We need the hard centre of a small free-turning roller, 18,000 a year. Soft TPU will be moulded round it, bonded, 47 mm long, 19 mm across the middle and 12.9 at the ends. The TPU must be at least 1 mm thick everywhere.

Measure from the roller's middle. Two ball bearings, 7.94 mm outside and 3.57 mm wide, press into the ends. A 4.76 mm tube between their inner rings stands still and keeps the outer rings' facing sides 41.06 mm apart. The core must never squeeze the bearings towards each other or apart, in dry or damp rooms. Fixed supports stand at ±24.5 mm and must not be touched.

Before the axle goes in, the tube lies loose inside. It should stay within about 0.7 mm of the axis so that the axle's point finds its bore. The roller carries 33 N across and 34 N along its axis.

At 18,000 a year a mould pays, and PA6 gives firm bearing seats. Everything is round and, except for the short bearing seats, tapered for a pull along the axis. The outside tapers from 11.6 mm at the middle to 10.4 at the ends, and the bore narrows from 6.0 to 5.5 mm at the waist. The TPU is then 3.7 mm thick at the middle and 1.2 at the ends.

Bearing seats are 7.86 mm, a light press of 0.08 mm, with a 0.3 mm lead-in. They are 3.7 mm deep, so the bearings don't reach the shoulders while the core is centred. The shoulders lie 40.2 mm apart against 41.06 between the outer rings. That 0.86 mm of end play takes up the nylon's growth.

The core is 47.6 mm long. It stands 0.7 mm off each support, and still 0.27 mm when pushed fully to one side.

The 5.5 mm waist leaves 0.37 mm round the tube when both are centred: enough to turn freely. A loose tube can tilt in the waist, but the 6.0 mm bore at the shoulders stops its ends 0.62 mm off the axis, within the 0.7 mm that the axle's point allows.

The model, in CadQuery:

```python
"""Roller core."""

import cadquery as cq

CORE_L = 47.6
CORE_END_D = 10.4
CORE_D, CORE_BORE, CORE_WAIST, CORE_WAIST_Z = 11.6, 6, 5.5, 4  # the bore runs clear of the clamped tube, and keeps a loose one where the axle's point finds it
CORE_SEAT, SEAT_DEPTH = 7.86, 3.7  # deeper than the bearing sits, so that the tube sets the distance and no load locks the balls


def core_outline():
    return [(CORE_END_D / 2, -CORE_L / 2), (CORE_D / 2, 0), (CORE_END_D / 2, CORE_L / 2)]


def core_bore():
    """From the top down: lead-in, seat of an R2-5 bearing, drafted waist, and the same again."""
    seat = [(CORE_SEAT / 2 + 0.3, CORE_L / 2), (CORE_SEAT / 2, CORE_L / 2 - 0.3), (CORE_SEAT / 2, CORE_L / 2 - SEAT_DEPTH), (CORE_BORE / 2, CORE_L / 2 - SEAT_DEPTH)]
    return seat + [(CORE_WAIST / 2, CORE_WAIST_Z)] + [(r, -z) for r, z in reversed(seat)]


points = core_outline() + core_bore()

result = cq.Workplane("XZ").polyline(points).close().revolve(360, (0, 0, 0), (0, 1, 0))
```
